A 480 V motor has its coils in 36 slots of a steel core. Every slot needs a liner that insulates the wires from the steel.

- The slot is 140 mm long. In section it is 3.5 mm wide at the inner end, widens over 11.9 mm to 5.6 mm, and closes with a round of 2.79 mm radius. Its area is 67 mm².
- Wires enter through the inner end. A separate wedge closes it afterwards and laps the liner's inside.
- The 68 wires of 0.71 mm may fill at most half of the space left.
- The coils' end turns begin 3 mm outside the core. Up to there no wire may touch the slot's edge.
- The winding runs at an estimated 134 °C, is soaked in varnish and partly lies in gear oil.
- 21,600 a year.

At 134 °C, in varnish and oil, the insulation has to be thin and heat resistant, so I choose aramid paper 0.25 mm thick. The section is constant, so each liner is a strip, cut to length and folded.

It is a U that follows the slot's two flanks and round bottom and stays open at the inner end, where the wires go in and the wedge later laps it. Flattened, the section is about 33 mm wide. The paper takes 33 × 0.25 = 8 mm² of the slot's 67. The copper is 68 × 0.396 = 27 mm², which is 46% of the 59 mm² left, before the wedge.

The liner is 145 mm long and stands 2.5 mm out of the core at each end. This keeps the wires off the steel's sharp edges where they leave the slot, and stops 0.5 mm short of the end turns.

CAD program (build123d, mm):

```python
"""Slot liner."""

from math import copysign, cos, radians, sin, tan
from build123d import *

CORE_L = 140
SLOTS = 36
TOOTH_W = 3.4
SLOT_IN = 39.4
SLOT_OUT = 51.5
LINER_T = 0.25
LINER_CUFF = 2.5


def polar(r, angle):
    return r * cos(radians(angle)), r * sin(radians(angle))


def slot_shape(inset=0, start=SLOT_IN, end=SLOT_OUT):
    """A stator slot on +x, between teeth with parallel sides: square at start, and round about end."""
    half = 180 / SLOTS
    side = TOOTH_W / 2 + inset
    r = end * sin(radians(half)) - side
    near, far = start * tan(radians(half)) - side / cos(radians(half)), Vector(end, 0) + Vector(polar(r, 90 + half))
    with BuildSketch() as slot:
        with BuildLine():
            Polyline(far, (start, near), (start, -near), (far.X, -far.Y))
            ThreePointArc((far.X, -far.Y), (end + copysign(r, end - start), 0), far)
        make_face()
    return slot.sketch


with BuildPart() as liner:
    with BuildSketch():
        add(slot_shape(start=SLOT_IN + 0.05))
        add(slot_shape(LINER_T), mode=Mode.SUBTRACT)
    extrude(amount=CORE_L / 2 + LINER_CUFF, both=True)

result = liner.part
```
